The back of a round pedestal needs a cover that also carries its stop button, supply socket and fan. Datum: the pedestal's axis and the floor plate's top. The plate's radius is 195; it is 5 mm thick and stands 4 mm above the table. The deck's rim has a radius of 167 and reaches 40 mm up, and side covers begin 130.4 mm to each side. The plate has 3.4 mm holes at radius 179, 35° to each side of the rear. The button needs a 16 mm hole and has a 30 mm head. The GX20 socket needs a 20 mm hole and has its flange behind the wall and a 2 mm nut in front; its plug's ring, 23.5 mm across, starts 4.5 mm ahead of that flange. The fan is 40 mm square and 10 mm thick, with holes on a 32 mm pitch. Attendants press the button and plug in by hand, indoors. Build 50 a year.

Panel parts need a flat wall, but the cover around them is sloping and round. I therefore set an upright bay, 130 mm wide, into the slope, with its outer face 195 mm behind the axis. Printed from PA12 powder and painted, shell and bay are one piece.

The bay's wall is 3 mm thick. The fan sits in the middle behind seven 3.2 mm slots; button and socket lie 46 mm to either side, clear of the fan's case. At the socket the wall is thinned to 2 mm from behind: with 3 mm, wall and nut would take 5 mm, and the plug's ring would run onto the nut.

The shell slopes from radius 210 to 180 and has 3 mm cheeks, 0.4 mm from the side covers. Two bosses with M3 inserts hold it from below, each tied to the slope by a rib.

A floor 2 mm thick closes the bay from wall to slope, with its underside level with the floor plate's top. Without it, a crescent 125 mm long and up to 10 mm wide would open down to the table, and the slope's foot would cross it as a free strip, 4 mm thick and 8 mm high.

CAD program (OpenSCAD, mm):

```openscad
// Rear panel. z starts on the table, 9 under the floor plate's top; y runs to the rear.

$fn = 96;
RING_FN = 360; // for the large radii about z
eps = 0.01;

WALL = 3;
FOOT_H = 4;
FLOOR_R = 195;
FLOOR_T = 5;
FLOOR = FOOT_H + FLOOR_T; // top of the floor plate
SKIRT_Z = 3;
DECK_R = 167;
REAR_HALF = 130;
PANEL_TOP = [[210, 9], [180, 56], [DECK_R + 1, 56]];
// flat bay of the rear panel
BAY_Y = 195;
BAY_HALF = 68;
BAY_Z = 31.5;
STOP_X = -46;
JACK_X = 46;
JACK_D = 20;
JACK_WALL = 2;
FAN_PITCH = 32;

REAR_SCREWS = [[179, -145], [179, 145]]; // radius and angle
SIDES = [1, -1]; // the pedestal's left and right, seen from behind

foot = PANEL_TOP[0][0];
low = PANEL_TOP[0][1];
brow = PANEL_TOP[1][0];
top = PANEL_TOP[1][1];
inner = PANEL_TOP[2][0];

// A place at a radius and an angle about z, counted from the front.
module polar(p, z = 0) {
    rotate([0, 0, p[1]]) translate([0, -p[0], z]) children();
}

// A cylinder along z.
module rod(d, start, end) {
    translate([0, 0, start]) cylinder(d = d, h = end - start);
}

// A box between two values on each axis.
module block(x, y, z) {
    translate([x[0], y[0], z[0]]) cube([x[1] - x[0], y[1] - y[0], z[1] - z[0]]);
}

// A profile of (radius, z) revolved about z.
module turned(points) {
    rotate_extrude($fn = RING_FN) polygon(points);
}

// A sloping panel of the base with its two cheeks.
module panel_body(half) {
    difference() {
        intersection() {
            turned(concat(
                [[foot, SKIRT_Z]],
                PANEL_TOP,
                [[inner, FLOOR], [FLOOR_R + 1, FLOOR], [FLOOR_R + 1, SKIRT_Z]]
            ));
            block([-half, half], [0, 250], [0, 100]);
        }
        intersection() {
            turned([
                [foot - 4, 0], [foot - 4, low], [brow - 2, top - WALL],
                [inner - 5, top - WALL], [inner - 5, 0]
            ]);
            block([WALL - half, half - WALL], [0, 250], [0, 100]);
        }
    }
}

// Bosses that stand on the floor's level, each with a rib to the slope.
module panel_feet(places) {
    for (p = places) {
        r = p[0];
        rotate([0, 0, p[1]]) rotate([90, 0, 90])
            translate([0, 0, -2]) linear_extrude(4)
                polygon([[-r, FLOOR], [-foot + 2.5, FLOOR], [-r - 15, FLOOR + 24], [-r, FLOOR + 11]]);
        polar(p) rod(10, FLOOR, FLOOR + 12);
    }
}

// The holes for the M3 inserts.
module insert_holes(places, z, deep = 7) {
    for (p = places) polar(p) rod(4, z - eps, z + deep);
}

// A place on the outside of the rear panel's bay, with z pointing out.
module bay(x) {
    translate([x, BAY_Y, BAY_Z]) rotate([-90, 0, 0]) children();
}

// The slots in front of a fan.
module grille() {
    for (k = [-3:3])
        hull()
            for (j = SIDES)
                translate([5 * k, j * (sqrt(pow(18, 2) - pow(5 * k, 2)) - 1.6)])
                    circle(d = 3.2);
}

module bay_holes() {
    bay(STOP_X) rod(16.2, -5, 1);
    bay(JACK_X) {
        rod(JACK_D + 0.2, -5, 1);
        rod(JACK_D + 5, -5, -JACK_WALL);
    }
    bay(0) {
        for (i = SIDES, j = SIDES)
            translate([i * FAN_PITCH / 2, j * FAN_PITCH / 2]) rod(3.4, -5, 1);
        translate([0, 0, -5]) linear_extrude(6) grille();
    }
}

difference() {
    union() {
        difference() {
            union() {
                panel_body(REAR_HALF);
                difference() {
                    block([-BAY_HALF, BAY_HALF], [150, BAY_Y], [FLOOR, top - 0.5]);
                    translate([0, 0, -eps]) cylinder(r = DECK_R + 6, h = 100, $fn = RING_FN);
                }
            }
            block([WALL - BAY_HALF, BAY_HALF - WALL], [140, BAY_Y - WALL], [FLOOR - 1, top - WALL - 0.5]);
            block([WALL - BAY_HALF, BAY_HALF - WALL], [BAY_Y, 220], [FLOOR + 2, top + 1]);
        }
        // the bay's floor, from its wall into the slope's foot
        intersection() {
            block([-BAY_HALF, BAY_HALF], [BAY_Y - WALL, 220], [FLOOR, FLOOR + 2]);
            cylinder(r = foot - 2, h = 100, $fn = RING_FN);
        }
        panel_feet(REAR_SCREWS);
    }
    bay_holes();
    insert_holes(REAR_SCREWS, FLOOR);
}
```
